This piece turns on a robot's base and carries its shoulder. Datum: the turning axis and the seat of its reducer; x forward, y left.

- **Below:** reducer with a 182 mm spigot, 8 deep, eight M10 on 204. A 70 mm cable guide sits on the axis, 51 high.
- **Turning motor:** upright, 81 mm from the axis at 220°, face 154 high; 95 spigot, four M8 on 130.
- **Shoulder axis:** level, x 150, 214 high. Its reducer seats at y −27, facing right: 160 spigot, 9 deep, 24 M8 on 179.
- **Shoulder motor:** same flange, face at y 33, 75 mm behind that axis.
- **Gears:** both motors drive through spur gears that run in oil.
- **Stops:** the link arm's buffers press with 16 kN at 116 mm from the shoulder axis, y −55. Catch them 65° and 135° below forward.
- **Also carried:** a resolver box on three M5, 124 high; the plate of a cable conduit's holder on two M6, 53 high, the conduit crossing under the shoulder at x 149, 83 high; two M6 buffers for the turning stop at x 180, 13 high; transport pockets on four M10 at x ±58, y ±155, 36.5 high; 8 mm bores for the bushes of zeroing pins at x −186, 52 high, and x 219, 299 high.

Shoulder torque peaks at 1,850 N·m. Spatter, dust; 600 a year.

Two gear pairs have to keep their centres while 1,850 N·m tries to bend the piece, so I make it one ductile iron casting. Sand cores form both gear rooms and the hollow tub round the cable guide. The gear rooms are closed, so the casting is also the oil case.

A broad upright, 54 mm thick, rises from the tub to the shoulder. The shoulder reducer bolts to one side and its motor to the other. The turning motor stands on a round pedestal tied to the tub by a web. Bearing and motor seats are bored to H7 and placed within 0.05 mm, the two reducer seats within 0.06, because they set the gear centres.

The eight M10 screws see up to 2 × 1,850 / (8 × 0.102) = 4.5 kN each from tilt.

Both shoulder stops are the ends of one cast saddle under the reducer. Its rear end leans on the tub's roof, so that stop's 16 kN goes straight into the body. Its front end reaches out past the roof and thins to 9 mm over the conduit. Alone, that neck would yield under 16 kN × 21 mm = 340 N·m, so the front end is also cast on to the upright's rim, which takes most of it as twist, at about 80 MPa.

The model, in CadQuery:

```python
"""Column. z = 0 is the robot's foot, 236 below the reducer seat that the brief measures heights from."""

import math
import cadquery as cq

SHOULDER_X = 150
SHOULDER_Z = 450
MASTER = {"A1": 0, "A2": -31, "A3": 95}  # where a gauge pin passes the axis's bush and drops into its zero mark
STOCK, DRAFT, LEAD_IN = 3, 1, 0.5  # on machined faces of castings; degrees; at the mouth of each seat
PITCH = {3: 0.5, 4: 0.7, 5: 0.8, 6: 1, 8: 1.25, 10: 1.5}
SHEET = 3.04
HOLDER_PLATE = 6.35
A1_UNIT = {"length": 46, "spigot": 182, "depth": 8}
A2_UNIT = {"case": 196, "length": 40, "spigot": 160, "depth": 9}
BIG_SERVO = {"flange": 12, "spigot": 95, "spigot_l": 6, "circle": 130, "m": 8}
MODULE = 1.5
PINION_TEETH = 25
A1_TEETH = 83
A2_TEETH = 75
A1_CENTRES, A2_CENTRES = (MODULE * (PINION_TEETH + n) / 2 for n in (A1_TEETH, A2_TEETH))
A1_SEAT_Z, TUB_Z, TUB_TOP, A1_MOTOR_Z, A1_MOTOR_ANGLE = 236, 288, 345, 390, 220
COLUMN_BODY = [(0, A1_SEAT_Z - STOCK), (228, A1_SEAT_Z - STOCK), (229, 258, -4), (300, 258, -2), (300, 283, -6), (273, 299, -16), (272, 338, -20), (266, 356, -8), (0, 359)]
COLUMN_TUB = [(0, TUB_Z), (246, TUB_Z, -8), (246, TUB_TOP, -6), (0, TUB_TOP)]
TUB_MOUTH = [(-4, -4, 34), (150, 36, 8), (150, 124, 8), (78, 124, 8), (64, 117, -6), (30, 60, 55), (-30, 60, 55), (-100, 32, 16)]
TUB_WINDOW = [(-38, TUB_Z + 10, 10), (84, TUB_Z + 10, 10), (84, 334, 10), (-38, 334, 10)]
GEAR_ROOM = [(0, 225), (176, 225), (176, 247, -3), (138, 247, -3), (138, 264, -2), (66, 264), (66, 300), (0, 300)]
A1_CEILING, A2_BOSS = (134, 266), (48, 8)  # faces cut over the wheels: diameter, place along the axis
A1_WHEEL_Z, A1_BEARING_Z, A1_SEAL_Z, PINION_BEARING_Z = 252, 265, 276, 300
A1_BEARING, A1_SEAL, PINION_BEARING, A2_BEARING = (70, 90, 10), (60, 80, 8), (35, 55, 10), (17, 35, 10)
GUIDE_HEAD, GUIDE_FLANGE, GUIDE_SEAT, GUIDE_TOP = 70, 74, 287, 296
GUIDE_BOSS = [(0, TUB_Z - 2), (92, TUB_Z - 2), (88, GUIDE_TOP - 1, -2), (0, GUIDE_TOP - 1)]
PEDESTAL = [(0, 280), (78, 280), (78, 340), (112, 352), (112, 372, -5), (115, 378), (0, 378)]
PEDESTAL_ROOM = [(0, 246), (48, 246), (48, 312), (60, 316), (60, 400), (0, 400)]
PEDESTAL_WEB = ((108, 128), (-24, 24), (TUB_Z - 2, TUB_TOP + 2))
MOTOR_PAD_W, MOTOR_PAD_Z = 116, 376
UPRIGHT_Y, A2_MOTOR_Y, BARREL_R = 27, 33, 101
UPRIGHT = [(44, 284, 6), (102, 284, 6), (130, 328, -22), (SHOULDER_X, SHOULDER_Z, BARREL_R), (38, 488, 24), (34, 408, 20), (8, 362, -30)]
A2_GEAR_ROOM = [(0, -40), (152, -40), (152, -16, -3), (122, -16, -3), (122, 10, -3), (46, 10), (44, 6), (28, 6), (28, 21, -2), (0, 21)]
A2_PINION_ROOM = [(0, -9), (47, -9, -2), (48, 45), (0, 45)]
A2_BEARING_Y = 18
FORK_PAD, FORK_PAD_Y, FORK_PAD_Z, FORK_HOLES = (144, 27), 152, 272.5, 116
FORK_FACE_W, FORK_FACE_Y, PLATE_HOLES = 30, 155, [(-18, 0), (0, -6), (0, 6), (18, 0)]  # raised faces for the transport pockets; small holes between them
STOP_LUG, STOP_LUG_W, A1_BUFFER = [(132, 266, 5), (156, 251, -8), (181, 250, 14), (192, 243, 7), (172, 262, 26), (132, 283, 5)], 20, (180, 249)
STOP_ROOT = ((132, 163), (-22, 22), (259.5, 287))
GAUGE_LUG, GAUGE_LUG_Z = [(-186, 0, 14), (-130, -22, 4), (-130, 22, 4)], (270, 288)
A2_STOP_ANGLES, A2_STOP_R, A2_STOP_Y, A2_STOP_EDGE = (65, 135), (90, 127, 138), (-78, 2), 3  # front and rear; radii of the corners: inner, front, rear
A2_ARCH, HOLDER_ROOM = [(112, 346, 5), (149, 319, -22), (177, 329, 4)], 63
A2_GAUGE_BOSS, A2_GAUGE_W, A2_GAUGE_R = [(200, 500, 5), (222, 505, 5), (218, 535, 10), (180, 541, 5)], 22, 109
BOX_Z = 360
BOX_POSTS = [(-102, 58), (-72, 104), (-38, 104)]
LINK_LUG_ANGLE = 20
HOLDER_W = 30
COLUMN_HOLDER_X = 149
BUFFER = (22, 9, 6, 6)
GAUGE_HOLE = 8
COLUMN_PORT = 24
FORK_THREAD = (10, 16)
ZERO_MARK = (3, 1.5)  # small drilled points: diameter, depth
OIL_PLUG = (10, 1, 8, 14, 3)  # DIN 908 M10 x 1: thread, pitch, length, collar, its height
X, Y, Z = cq.Vector(1, 0, 0), cq.Vector(0, 1, 0), cq.Vector(0, 0, 1)


def at(point, way=Z, across=None):
    """A place at point, with its z along way and its x along across."""
    if across is None:
        across = Y if abs(way.x) > 0.99 else X
    return cq.Location(cq.Plane(cq.Vector(*point), across, way))


def pos(x, y, z=0):
    return cq.Location(cq.Vector(x, y, z))


def rot(axis, angle):
    return cq.Location(cq.Vector(0, 0, 0), axis, angle)


def polar(r, angle):
    return r * math.cos(math.radians(angle)), r * math.sin(math.radians(angle))


def circle_of(place, d, count, z=0, start=0):
    """Places evenly spaced on a circle of diameter d."""
    return [place * pos(*polar(d / 2, start + 360 * k / count), z) for k in range(count)]


OVER, ALONG, ACROSS = rot(X, 180), at((0, 0, 0), X), at((0, 0, 0), -Y)
BASE = cq.Location()
A1_AT = at((0, 0, A1_SEAT_Z), -Z)
A1_MOTOR_XY = polar(A1_CENTRES, A1_MOTOR_ANGLE)
A1_MOTOR_AT = at((*A1_MOTOR_XY, A1_MOTOR_Z), -Z)
SHOULDER = at((SHOULDER_X, 0, SHOULDER_Z), Y)
A2_AT = at((SHOULDER_X, -UPRIGHT_Y, SHOULDER_Z), -Y, -X)
A2_MOTOR_AT = at((SHOULDER_X - A2_CENTRES, A2_MOTOR_Y, SHOULDER_Z), -Y, -Z)
COLUMN_PLATE_AT = pos(COLUMN_HOLDER_X, 0, TUB_Z + 1)
A1_BUFFERS = [at((A1_BUFFER[0], s * STOP_LUG_W / 2, A1_BUFFER[1]), Y * s) for s in (-1, 1)]
FORK_THREADS = [at((i * FORK_HOLES / 2, j * FORK_FACE_Y, FORK_PAD_Z), Y * j) for j in (-1, 1) for i in (-1, 1)]
COLUMN_POINTS = [at((x, -FORK_PAD_Y, FORK_PAD_Z + z), -Y) for x, z in PLATE_HOLES]
COLUMN_GAUGES = [pos(GAUGE_LUG[0][0], 0, GAUGE_LUG_Z[1]), SHOULDER * pos(*polar(A2_GAUGE_R, MASTER["A2"] - LINK_LUG_ANGLE)) * OVER]
COLUMN_GAUGE_L = (GAUGE_LUG_Z[1] - GAUGE_LUG_Z[0], A2_GAUGE_W)
COLUMN_PLUGS = [pos(0, 58, TUB_Z - 2), *(SHOULDER * pos(*polar(48, a), UPRIGHT_Y - 2) for a in (-60, 75))]


def motor_screws(servo, place, length):
    return servo["m"], length, servo["flange"], circle_of(place * OVER, servo["circle"], 4, servo["flange"], 45)


# sets of screws: m, length, grip, spots
A1_CASE_SCREWS = (10, 60, A1_UNIT["length"], circle_of(A1_AT, 204, 8, A1_UNIT["length"], 22.5 - A1_MOTOR_ANGLE))
A1_MOTOR_SCREWS, A2_MOTOR_SCREWS = (motor_screws(BIG_SERVO, place, 25) for place in (A1_MOTOR_AT, A2_MOTOR_AT))
A2_CASE_SCREWS = (8, 50, A2_UNIT["length"], circle_of(A2_AT, 179, 24, A2_UNIT["length"], 7.5))
BOX_SCREWS = (5, 12, SHEET, [pos(x, y, BOX_Z + SHEET) for x, y in BOX_POSTS])
COLUMN_PLATE_SCREWS = (6, 16, HOLDER_PLATE, [COLUMN_PLATE_AT * pos(x, y, HOLDER_PLATE) for x, y in ((-40, 42), (-54, 58))])


def half_section(corners):
    """The outline in the XZ plane that a round piece is revolved from."""
    points, section = [cq.Vector(c[0] / 2, c[1], 0) for c in corners], cq.Workplane("XZ")
    for k, (corner, p) in enumerate(zip(corners, points)):
        size = corner[2] if len(corner) > 2 else 0
        back, on = (points[k - 1] - p).normalized(), (points[(k + 1) % len(points)] - p).normalized()
        half = back.getAngle(on) / 2
        leg = size if size >= 0 else -size / math.tan(half)
        start, end = p + back * leg, p + on * leg
        section = section.lineTo(start.x, start.y) if k else section.moveTo(start.x, start.y)
        if size > 0:
            section = section.lineTo(end.x, end.y)
        elif size < 0:
            section = section.threePointArc(p + (back + on).normalized() * (size - size / math.sin(half)), end)
    return section.close()


def turned(corners, place=BASE):
    return half_section(corners).revolve(360, (0, 0, 0), (0, 1, 0)).val().moved(place)


def rod(d, z0, z1, place=BASE):
    return cq.Workplane(origin=(0, 0, min(z0, z1))).circle(d / 2).extrude(abs(z1 - z0)).val().moved(place)


def block(xs, ys, zs, place=BASE, edge=0):
    box = cq.Workplane(origin=(xs[0], ys[0], zs[0])).box(xs[1] - xs[0], ys[1] - ys[0], zs[1] - zs[0], centered=False)
    if edge:
        box = box.edges().fillet(edge)
    return box.val().moved(place)


def seat(d, depth, place):
    """A bore that goes down from the face at place, with its lead-in."""
    return turned([(0, -depth), (d, -depth), (d, -LEAD_IN), (d + 2 * LEAD_IN, 0), (d + 2 * LEAD_IN, STOCK + 1), (0, STOCK + 1)], place)


def outline(circles):
    """A taut line round the circles, in the XY plane."""
    rings, lines = [(cq.Vector(x, y, 0), r) for x, y, r in circles], []
    for (a, ra), (b, rb) in zip(rings, rings[1:] + rings[:1]):
        turn = math.atan2((b - a).y, (b - a).x) - math.asin((rb - ra) / (b - a).Length)
        out = cq.Vector(math.sin(turn), -math.cos(turn), 0)
        lines.append((a + out * ra, b + out * rb))
    loop = cq.Workplane().moveTo(lines[0][0].x, lines[0][0].y)
    for (_, end), (after, _) in zip(lines, lines[1:] + lines[:1]):
        loop = loop.lineTo(end.x, end.y).tangentArcPoint(after, relative=False)
    return loop.close()


def oblong(length, width, r, x=0, y=0):
    return [(x + i * (length / 2 - r), y + j * (width / 2 - r), r) for i, j in ((-1, -1), (1, -1), (1, 1), (-1, 1))]


def slab(circles, z0, z1, place=BASE, draft=0, edge=0):
    """An outline drawn out from z0 to z1, narrowing by the draft, its far edge rounded."""
    solid = outline(circles).extrude(abs(z1 - z0), taper=draft)
    if edge:
        solid = solid.faces(">Z").edges().fillet(edge)
    if z1 < z0:
        solid = solid.mirror("XY")
    return solid.val().moved(place * pos(0, 0, z0))


def tapped_hole(m, depth, place, pitch=None, drilled=None):
    """A blind thread under the face at place, with its core hole and the drill's point."""
    pitch = pitch or PITCH[m]
    core = round(m - pitch + 0.001, 1)
    end = drilled or depth + 2 * pitch
    return turned([(0, 0), (m, 0), (m, -depth), (core, -depth), (core, -end), (0, -end - core / 2 * math.tan(math.radians(20)))], place)


def zero_marks(places):
    return [rod(ZERO_MARK[0], -ZERO_MARK[1], 1, place) for place in places]


def oil_port(place, drilled):
    return [tapped_hole(OIL_PLUG[0], OIL_PLUG[2] + 2, place, OIL_PLUG[1], drilled), rod(OIL_PLUG[3] + 2, 0, 4, place)]


def gauge_hole(place, through):
    return rod(GAUGE_HOLE, -through - 0.5, 0.5, place)


def all_tapped(*sets):
    """The blind threads that the screws go into."""
    return [tapped_hole(m, length - grip + 2 * PITCH[m], spot * pos(0, 0, -grip)) for m, length, grip, spots in sets for spot in spots]


def several(shapes):
    return cq.Workplane().newObject(shapes)


def a2_saddle():
    def corner(angle, r, side):
        place = pos(SHOULDER_X, SHOULDER_Z) * rot(Z, -angle) * pos(r, side * A2_STOP_EDGE)
        return (*place.toTuple()[0][:2], A2_STOP_EDGE)

    (front, rear), (inner, front_r, rear_r) = A2_STOP_ANGLES, A2_STOP_R
    circles = [corner(rear, inner, 1), corner(rear, rear_r, 1), *A2_ARCH, corner(front, front_r, -1), corner(front, inner, -1)]
    saddle = slab(circles, -A2_STOP_Y[1], -A2_STOP_Y[0], ACROSS, edge=2)
    return saddle.cut(rod(HOLDER_ROOM, -HOLDER_W, HOLDER_W / 2 + 2, ACROSS * pos(*A2_ARCH[1][:2])))


def column_casting():
    return (
        cq.Workplane(obj=turned(COLUMN_BODY))
        .union(slab(oblong(*FORK_PAD, 4, y=FORK_PAD_Z), -FORK_PAD_Y, FORK_PAD_Y, ACROSS))
        .union(several([slab(oblong(FORK_FACE_W, FORK_PAD[1], 4, s * (FORK_PAD[0] - FORK_FACE_W) / 2, FORK_PAD_Z), -FORK_FACE_Y, FORK_FACE_Y, ACROSS) for s in (-1, 1)]))
        .cut(turned(COLUMN_TUB))
        .cut(slab(TUB_MOUTH, 320, 400))
        .cut(slab(TUB_WINDOW, 60, 170, ALONG))
        .union(several([a2_saddle(), turned(GUIDE_BOSS)]))
        .cut(rod(A2_UNIT["case"] + 4, -140, -UPRIGHT_Y, SHOULDER))
        .union(several([slab(UPRIGHT, 0, UPRIGHT_Y, ACROSS, DRAFT, 2), slab(UPRIGHT, 0, -UPRIGHT_Y, ACROSS, DRAFT, 4)]))
        .union(rod(A2_UNIT["case"], -2, STOCK, A2_AT))
        .union(slab(oblong(MOTOR_PAD_W, MOTOR_PAD_W, 14), 14, -STOCK, A2_MOTOR_AT, DRAFT))
        .union(several([turned(PEDESTAL, pos(*A1_MOTOR_XY)), block(*PEDESTAL_WEB, rot(Z, A1_MOTOR_ANGLE))]))
        .union(slab(oblong(MOTOR_PAD_W, MOTOR_PAD_W, 14, *A1_MOTOR_XY), A1_MOTOR_Z + STOCK, MOTOR_PAD_Z, edge=3))
        .union(several([slab(STOP_LUG, -STOP_LUG_W / 2, STOP_LUG_W / 2, ACROSS), block(*STOP_ROOT, edge=3)]))
        .union(slab(GAUGE_LUG, GAUGE_LUG_Z[1], GAUGE_LUG_Z[0], edge=3))
        .union(slab(A2_GAUGE_BOSS, 0, -A2_GAUGE_W, ACROSS, DRAFT, 3))
        .union(several([turned([(0, TUB_Z - 4), (22, TUB_Z - 4), (18, BOX_Z + 2), (0, BOX_Z + 2)], pos(x, y)) for x, y in BOX_POSTS]))
        .union(several([rod(18, -HOLDER_PLATE - 4, -HOLDER_PLATE, spot) for spot in COLUMN_PLATE_SCREWS[-1]]))
        .cut(turned(GEAR_ROOM))
        .cut(turned(PEDESTAL_ROOM, pos(*A1_MOTOR_XY)))
        .cut(turned(A2_GEAR_ROOM, SHOULDER))
        .cut(turned(A2_PINION_ROOM, SHOULDER * pos(-A2_CENTRES, 0, 0)))
    )


column = (
    column_casting()
    .cut(rod(240, 0, 10, A1_AT))
    .cut(seat(A1_UNIT["spigot"], A1_UNIT["depth"] + 1, A1_AT))
    .cut(rod(A1_CEILING[0], A1_WHEEL_Z, A1_CEILING[1]))
    .cut(seat(A1_BEARING[1], A1_BEARING_Z + A1_BEARING[2] - A1_CEILING[1], at((0, 0, A1_CEILING[1]), -Z)))
    .cut(seat(A1_SEAL[1], A1_SEAL[2] + 1, at((0, 0, A1_SEAL_Z - 1), -Z)))
    .cut(several([rod(GUIDE_FLANGE, A1_SEAL_Z, GUIDE_SEAT), seat(GUIDE_HEAD, GUIDE_TOP - GUIDE_SEAT, at((0, 0, GUIDE_SEAT), -Z))]))
    .cut(rod(A2_UNIT["case"] + 2, 0, 10, A2_AT))
    .cut(seat(A2_UNIT["spigot"], A2_UNIT["depth"] + 1, A2_AT))
    .cut(rod(A2_BOSS[0], 0, A2_BOSS[1], SHOULDER))
    .cut(seat(A2_BEARING[1], A2_BEARING[2], at((SHOULDER_X, A2_BEARING_Y - A2_BEARING[2], SHOULDER_Z), -Y)))
    .cut(several([slab(oblong(MOTOR_PAD_W + 2, MOTOR_PAD_W + 2, 14), 0, -10, place) for place in (A1_MOTOR_AT, A2_MOTOR_AT)]))
    .cut(several([seat(BIG_SERVO["spigot"], BIG_SERVO["spigot_l"] + 0.5, place * OVER) for place in (A1_MOTOR_AT, A2_MOTOR_AT)]))
    .cut(rod(PINION_BEARING[1], PINION_BEARING_Z, A1_MOTOR_Z, pos(*A1_MOTOR_XY)))
    .cut(several([rod(20, BOX_Z, BOX_Z + STOCK, pos(x, y)) for x, y in BOX_POSTS]))
    .cut(several(all_tapped(A1_CASE_SCREWS, A2_CASE_SCREWS, A2_MOTOR_SCREWS, A1_MOTOR_SCREWS, BOX_SCREWS, COLUMN_PLATE_SCREWS)))
    .cut(several([tapped_hole(*FORK_THREAD, place) for place in FORK_THREADS]))
    .cut(rod(BUFFER[2], -STOP_LUG_W, 0, A1_BUFFERS[0]))
    .cut(several([gauge_hole(*gauge) for gauge in zip(COLUMN_GAUGES, COLUMN_GAUGE_L)] + zero_marks(COLUMN_POINTS)))
    .cut(several([cut for place in COLUMN_PLUGS for cut in oil_port(place, COLUMN_PORT)]))
)

result = column
```
